Two lead-acid blocks stand side by side in a cradle in a vehicle that may roll over. This part keeps them from sliding sideways; there is one at each side.

Datum: the cradle's centre, on top of its two steel crossbars.
- The crossbars' upturned inner faces stand 200 mm apart. Their feet reach 25 mm inward, with an inside bend radius of 3 mm.
- The outer face of the largest blocks comes to 133 mm from the centre. They stand 3 mm above the crossbars and are 155 mm high.
- Each 10.3 kg block is lowered in by hand and may arrive 5 mm off.
- Frame posts begin 159 mm from the centre, and cable holders 83 mm up.
- Lying on its side, with a 3 g knock, the vehicle puts both blocks on one stop: 600 N, spread along it.
- 80 a year.

The stop is a strip of 3 mm S235, cut by laser and folded once, that can be welded to the steel crossbars. It is 200 mm long, to fill the space between their upturned faces. Its two lower corners are cut off by 3 mm, because square corners would foul the crossbars' bends.

The lower 20 mm stands upright and holds the block. Above it a 17 mm lip leans out by 25 degrees. That opens the mouth by 7 mm, so a block that comes down 5 mm off slides into place.

The lip also gives the strip its stiffness. Its ends are welded down to the crossbars' feet, which leave 150 mm free between them. Over that length the load of 3 N/mm bends it with 8.4 N m. The folded section is lopsided and bends askew, which leaves it about 63 mm³ of modulus, so it sees 134 MPa, against the steel's 235. A flat strip of the same 36 mm height has 54 mm³ and would reach 156 MPa: it would hold too, but bend nearly three times as far.

CAD program (FreeCAD, mm):

```python
"""Battery stop. The origin is on top of the crossbars, 134 mm to the side of the cradle's centre; -y points away from the blocks."""

import math
import FreeCAD as App
import Part
from FreeCAD import Vector

CRADLE_T = 3
CRADLE_R = 3
UPRIGHT_H = 20
LIP_L = 17
LIP_FLARE = 25
CRADLE_Y = 100


def cradle_section():
    """A folded strip whose inner face stands on y = 0; its lip flares toward -y and leads the battery in."""
    flare = math.radians(LIP_FLARE)
    setback = (CRADLE_R + CRADLE_T / 2) * math.tan(flare / 2)
    centre = Vector(0, -CRADLE_T - CRADLE_R, UPRIGHT_H - setback)
    lip = Vector(0, -math.sin(flare), math.cos(flare)) * (LIP_L - setback)

    def on_bend(radius, angle):
        return centre + Vector(0, math.cos(angle), math.sin(angle)) * radius

    r_in, r_out = CRADLE_R, CRADLE_R + CRADLE_T
    foot_in, foot_out = Vector(0, -CRADLE_T, 0), Vector(0, 0, 0)
    tip_in, tip_out = on_bend(r_in, flare) + lip, on_bend(r_out, flare) + lip
    edges = [
        Part.LineSegment(foot_out, on_bend(r_out, 0)).toShape(),
        Part.Arc(on_bend(r_out, 0), on_bend(r_out, flare / 2), on_bend(r_out, flare)).toShape(),
        Part.LineSegment(on_bend(r_out, flare), tip_out).toShape(),
        Part.LineSegment(tip_out, tip_in).toShape(),
        Part.LineSegment(tip_in, on_bend(r_in, flare)).toShape(),
        Part.Arc(on_bend(r_in, flare), on_bend(r_in, flare / 2), on_bend(r_in, 0)).toShape(),
        Part.LineSegment(on_bend(r_in, 0), foot_in).toShape(),
        Part.LineSegment(foot_in, foot_out).toShape(),
    ]
    return Part.Face(Part.Wire(edges))


stop = cradle_section().translated(Vector(-CRADLE_Y, 0, 0)).extrude(Vector(2 * CRADLE_Y, 0, 0))
foot_ends = [e for e in stop.Edges if e.BoundBox.ZMax < 0.01 and e.BoundBox.XLength < 0.01]
stop = stop.makeChamfer(CRADLE_R, foot_ends)  # clears the crossbars' bends

result = stop
Part.show(result)
```
